This block connects the spring blade of a prosthetic foot to the alignment pyramid under the shin. The datum is the point where the leg's axis meets its top face.

- Above: a pyramid with a 36 mm flange and an M20 × 1 stud, 7 mm long, tightened to 40 kN. Two 4 mm pins, 13.5 mm to either side, reach 4.8 mm down. A shim under the flange, picked from 0.2 to 0.44 mm, brings its pin holes over the block's.
- Behind: an upright steel blade, 7.94 mm thick and about 42 wide, with its front face 16 mm behind the axis. Two M8 × 20 bolts hold it, 16.2 and 32.2 mm down, at 25 N·m.
- The blade flexes below the joint at every step, and mustn't be notched there.
- Load: 1,250 N upward, 125 mm ahead of the axis, at times 161; or 30 mm behind it.
- A sock leaves 49 mm of width and 25 mm in front.
- Sweat and damp; 1,500 a year.

A single side profile, 36 mm wide, makes this an easy piece to mill from 7075. The threads follow in two more directions, and anodising protects it.

The top runs from 18 mm ahead of the axis to the blade's face at 16 behind, so the flange overhangs there by 2 mm. The front slopes back below, since less metal is needed there.

The rear face reaches 16 mm past the lower bolt and ends in a nose of radius 3, so the blade bends over a round edge. The nose starts 13 mm below that bolt and 29 below the upper one. With the load far forward, 1,250 N × 181 mm = 226 N·m pulls the upper bolt with about 6.5 kN. Its preload is some 15.6 kN, so the joint stays shut.

The M8 bolts reach 12 mm into the block, one and a half diameters. About 2 mm of metal remains between the upper one's hole and the stud's.

CAD program (FreeCAD, mm):

```python
"""Foot adapter. x points backward and z up; the origin is on the leg's axis, 154 mm below the top face."""

import math
import FreeCAD as App
import Part
from FreeCAD import Vector

DOWN = Vector(0, 0, -1)
FORE = Vector(-1, 0, 0)
SIDES = (-1, 1)
COARSE = {8: 1.25}
STUD_D = 20
STUD_PITCH = 1
STUD_LENGTH = 7
STUD_PIN_D = 4
STUD_PIN_CIRCLE = 13.5
STUD_PIN_SUNK = 4.8


def pyramid_pins(z, way):
    return [(Vector(0, side * STUD_PIN_CIRCLE, z), way, STUD_PIN_D, STUD_PIN_SUNK + 0.4) for side in SIDES]


def pyramid_seat(z, way):
    """The thread and the two pin holes that take a pyramid."""
    return [(Vector(0, 0, z), way, STUD_D, STUD_LENGTH + 3.1, STUD_LENGTH + 1.5, STUD_PITCH), *pyramid_pins(z, way)]


UPPER_THICKNESS = 7.94
LOWER_THICKNESS = 4.76
MOUNT_A = (88, 104)
MOUNT_REACH, MOUNT_NOSE = 16, 3  # the face that takes an upper blade reaches past its lower hole, and ends in a round nose
TOE_CORNER_A = (-130, 29)
UPPER_CORNER_A = 154
FOOT_TOP_A, FOOT_ADAPTER_HALF = 154, 18
MOUNT_FACE_A = TOE_CORNER_A[0] + UPPER_CORNER_A - UPPER_THICKNESS
MOUNT_END_A = TOE_CORNER_A[1] + LOWER_THICKNESS + MOUNT_A[0] - MOUNT_REACH
FOOT_ADAPTER_SIDE = [(MOUNT_FACE_A, MOUNT_END_A, MOUNT_NOSE), (MOUNT_FACE_A, FOOT_TOP_A), (-18, FOOT_TOP_A, 1), (-18, 142, 5), (-5, MOUNT_END_A, 3)]
FOOT_ADAPTER_HOLES = [(Vector(MOUNT_FACE_A, 0, TOE_CORNER_A[1] + LOWER_THICKNESS + u), FORE, 8, 18, 15.5, COARSE[8]) for u in MOUNT_A]
FOOT_ADAPTER_SEAT = pyramid_seat(FOOT_TOP_A, DOWN)


def corners(points, y):
    """Lines through points (x, z), closed; a third number rounds that corner."""
    spots, edges, count = [Vector(p[0], y, p[1]) for p in points], [], len(points)
    ends = []
    for k, point in enumerate(points):
        here = spots[k]
        if len(point) < 3:
            ends.append((here, None, here))
            continue
        before = (spots[k - 1] - here).normalize()
        after = (spots[(k + 1) % count] - here).normalize()
        half = before.getAngle(after) / 2
        run = point[2] / math.tan(half)
        middle = here + (before + after).normalize() * (point[2] / math.sin(half) - point[2])
        ends.append((here + before * run, middle, here + after * run))
    for k, (a, middle, b) in enumerate(ends):
        if middle is not None:
            edges.append(Part.Arc(a, middle, b).toShape())
        edges.append(Part.LineSegment(b, ends[(k + 1) % count][0]).toShape())
    return Part.Wire(edges)


def across(points, y0, y1):
    """A side outline (x, z), extruded from y0 to y1."""
    return Part.Face(corners(points, y0)).extrude(Vector(0, y1 - y0, 0))


def drill(shape, at, way, d, depth, thread=0, pitch=0):
    """Cuts a hole, to the depth of its full diameter; threads are plain, at their major diameter."""
    r = d / 2
    if thread:
        shape = shape.cut(Part.makeCylinder(r, thread, at, way))
        r -= pitch / 2
    shape = shape.cut(Part.makeCylinder(r, depth - thread, at + way * thread, way))
    if d < 10:  # wider holes have a flat bottom
        shape = shape.cut(Part.makeCone(r, 0, 0.6 * r, at + way * depth, way))
    return shape


part = across(FOOT_ADAPTER_SIDE, -FOOT_ADAPTER_HALF, FOOT_ADAPTER_HALF)
for hole in [*FOOT_ADAPTER_HOLES, *FOOT_ADAPTER_SEAT]:
    part = drill(part, *hole)

result = part
Part.show(result)
```
